A controller board on the front deck of an off-road vehicle needs a housing against rain, dust and stones. The datum is the middle of four M5 threads in the deck, at x = ±165, y = ±120, with y forward. The board is 220 × 110 mm, with M3 holes at x = -105, 0 and 105, y = -5 and 95. It must stand 8 mm above the deck. Cables in 25 mm grommets arrive from the rear at x = -70 and 30, and from both sides at y = -110, all 23 mm up. A separate skirted lid with a foam gasket closes on the rim, held by four M4 screws from front and rear at x = ±160, 49 mm up. Keep within 420 × 330 × 70 mm. Five are needed a year.

Five boxes a year don't pay for a mould, so this is an open tray folded from one sheet of 2 mm aluminium 5052-H32, an alloy that bends well. It measures 380 × 296 × 58 mm.

The board sits toward the front. That leaves 136 mm inside behind it, where the looms enter and turn to their plugs, and 78 mm at each end. The walls rise some 48 mm above the board, enough for plugs and wires.

The holes are drilled after folding. Sheet of 2 mm holds under three turns of an M4 thread, so the lid's screws get 6.1 mm holes for rivet nuts. The board's 4.2 mm holes take pressed-in standoffs. The floor has four 5.5 mm holes for the deck screws.

The corners are relieved so that the folds don't tear, which leaves an opening about 6 mm wide and high at the foot of each. Above it the walls meet corner to corner with a gap of about 0.4 mm. A bead of sealant closes each corner. At the foot it must fill the whole opening, against tape stuck outside until it has cured.

CAD program (FreeCAD, mm):

```python
"""Front enclosure."""

import math

import FreeCAD as App
import Part
from FreeCAD import Vector

ENCLOSURE = (380, 296, 58)
BOARD_HOLES = [(x, y) for x in (-105, 0, 105) for y in (-50, 50)]
CLEAR = {3: 3.4, 4: 4.5, 5: 5.5, 6: 6.6, 8: 9, 10: 11}
X, Y, Z = Vector(1, 0, 0), Vector(0, 1, 0), Vector(0, 0, 1)


def four(x, y, z=0, about=(0, 0)):
    """The corners of a rectangular hole pattern."""
    return [Vector(about[0] + i * x, about[1] + j * y, z) for i in (-1, 1) for j in (-1, 1)]


def holes(d, mouths, depth, way=-Z):
    return [Part.makeCylinder(d / 2, depth, p, way) for p in mouths]


def folded(across, height, t, r, origin, out):
    """The section of a bent sheet: a floor with a wall folded up at each end, inside radius r."""

    def at(u, z):
        return origin + out * u + Z * z

    bend = r + t
    flat = across - bend
    inner = across - t
    k = math.sqrt(0.5)
    curves = [
        Part.LineSegment(at(-across, height), at(-across, bend)),
        Part.Arc(at(-across, bend), at(-flat - bend * k, bend - bend * k), at(-flat, 0)),
        Part.LineSegment(at(-flat, 0), at(flat, 0)),
        Part.Arc(at(flat, 0), at(flat + bend * k, bend - bend * k), at(across, bend)),
        Part.LineSegment(at(across, bend), at(across, height)),
        Part.LineSegment(at(across, height), at(inner, height)),
        Part.LineSegment(at(inner, height), at(inner, bend)),
        Part.Arc(at(inner, bend), at(flat + r * k, bend - r * k), at(flat, t)),
        Part.LineSegment(at(flat, t), at(-flat, t)),
        Part.Arc(at(-flat, t), at(-flat - r * k, bend - r * k), at(-inner, bend)),
        Part.LineSegment(at(-inner, bend), at(-inner, height)),
        Part.LineSegment(at(-inner, height), at(-across, height)),
    ]
    return Part.Face(Part.Wire([c.toShape() for c in curves]))


def pan(length, width, height, t=2):
    """A sheet tray with four walls folded up, corner to corner."""
    parts = []
    for across, along, out, run in ((length / 2, width / 2, X, Y), (width / 2, length / 2, Y, X)):
        half = along - 3 * t
        parts.append(folded(across, height, t, t, run * -half, out).extrude(run * (2 * half)))
        half = along - t - 0.3
        for side in (-1, 1):
            wall = [(side * across, 3 * t), (side * (across - t), 3 * t), (side * (across - t), height), (side * across, height)]
            points = [run * -half + out * u + Z * z for u, z in wall]
            parts.append(Part.Face(Part.makePolygon(points + points[:1])).extrude(run * (2 * half)))
    return parts[0].multiFuse(parts[1:]).removeSplitter()


LID_NUT_D = 6.1
LOOM_HOLE = (-70, 1128)
ENCLOSURE_SCREWS = four(165, 120)


def lid_screws(size):
    """Where the screws pass a box's two long walls: (mouth, way out)."""
    length, width, high = size
    if length > width:
        return [(Vector(x * length, side * width / 2, high - 9), Y * side) for side in (-1, 1) for x in (-0.42, 0.42)]
    return [(Vector(side * length / 2, y * width, high - 9), X * side) for side in (-1, 1) for y in (-0.28, 0.28)]


RIDER_X = 30
ENCLOSURE_GROMMETS = [
    *((Vector(x, -ENCLOSURE[1] / 2, 23), -Y) for x in (LOOM_HOLE[0], RIDER_X)),
    *((Vector(side * ENCLOSURE[0] / 2, -110, 23), X * side) for side in (-1, 1)),
]
ENCLOSURE_BOARD = Vector(0, 45, 8)
size = ENCLOSURE
feet = ENCLOSURE_SCREWS
board = ENCLOSURE_BOARD
grommets = ENCLOSURE_GROMMETS

box = pan(*size)  # a bead of sealant in each corner is left off
cuts = holes(CLEAR[5], feet, 2, Z)
cuts += holes(4.2, [Vector(board.x + x, board.y + y, 0) for x, y in BOARD_HOLES], 2, Z)
for mouth, way in lid_screws(size):
    cuts += holes(LID_NUT_D, [mouth], 2, -way)
for mouth, way in grommets:
    cuts += holes(25, [mouth], 2, -way)

result = box.cut(cuts)
Part.show(result)
```
